A hydraulic cylinder lifts a conical fan duct by a stud on each side, and the duct's thin sheet must not buckle there. The duct is two half cones of 3 mm mild steel, whose seam runs along the side under an outer strap. At the stud, 445 mm from the inlet plane, its outside radius is 411.6 mm, and it narrows by 0.12 mm per mm toward the outlet. The cylinder pushes with 8 kN, nearly square to the duct's axis, at 472 mm from that axis. Spread this moment round the sheet from inside. Fan air streams past, so block as little of the passage as you can. 24 a year.

The force stands 62 mm from the middle of the sheet, so the moment is about 500 N m, in the plane of the duct's cross-section. A flat rib standing in that plane takes it edge-on.

The moment divides up and down from the stud, 250 N m each way. At 8 mm thick and 45 deep the rib has 2,700 mm³, so it sees about 92 MPa by itself, which suits S355. Away from the stud the sheet takes over, so the rib thins to 12 mm at its ends. That also keeps the air passage open.

It reaches 40 degrees to each side, about 570 mm round the cone, and so ties both half shells across their seam. The outer edge is cut to a 408 mm radius to lie against the inside of the sheet for welding. Laser cutting gives the curved outline directly.

The part in build123d (millimetres):

```python
"""Trunnion rib. Inside the cone behind a trunnion, whose moment it spreads over the sheet; it lies about +x.
z runs along the duct's axis toward the outlet; z = 0 is the middle of the rib's thickness, 445 from the inlet plane"""

from math import atan, cos, degrees, radians, tan
from build123d import *

DUCT_LENGTH, INLET_R, OUTLET_R, DUCT_WALL = 1050, 465, 339, 3
TAPER = degrees(atan((INLET_R - OUTLET_R) / DUCT_LENGTH))
TRUNNION_RIB = (8, 45, 40)  # thickness, depth, degrees to each side
TRUNNION_S = 445


def shell_r(s):
    return INLET_R - s * tan(radians(TAPER))


wall, depth, angle = TRUNNION_RIB
r = shell_r(TRUNNION_S + wall / 2) - DUCT_WALL / cos(radians(TAPER)) - 0.1
at = lambda radius, way: Vector(radius, 0).rotate(Axis.Z, way * angle)
with BuildPart() as rib:
    with BuildSketch():
        with BuildLine():
            ThreePointArc(at(r, -1), at(r, 0), at(r, 1))
            Line(at(r, 1), at(r - 12, 1))
            ThreePointArc(at(r - 12, 1), at(r - depth, 0), at(r - 12, -1))
            Line(at(r - 12, -1), at(r, -1))
        make_face()
    extrude(amount=wall / 2, both=True)

result = rib.part
```
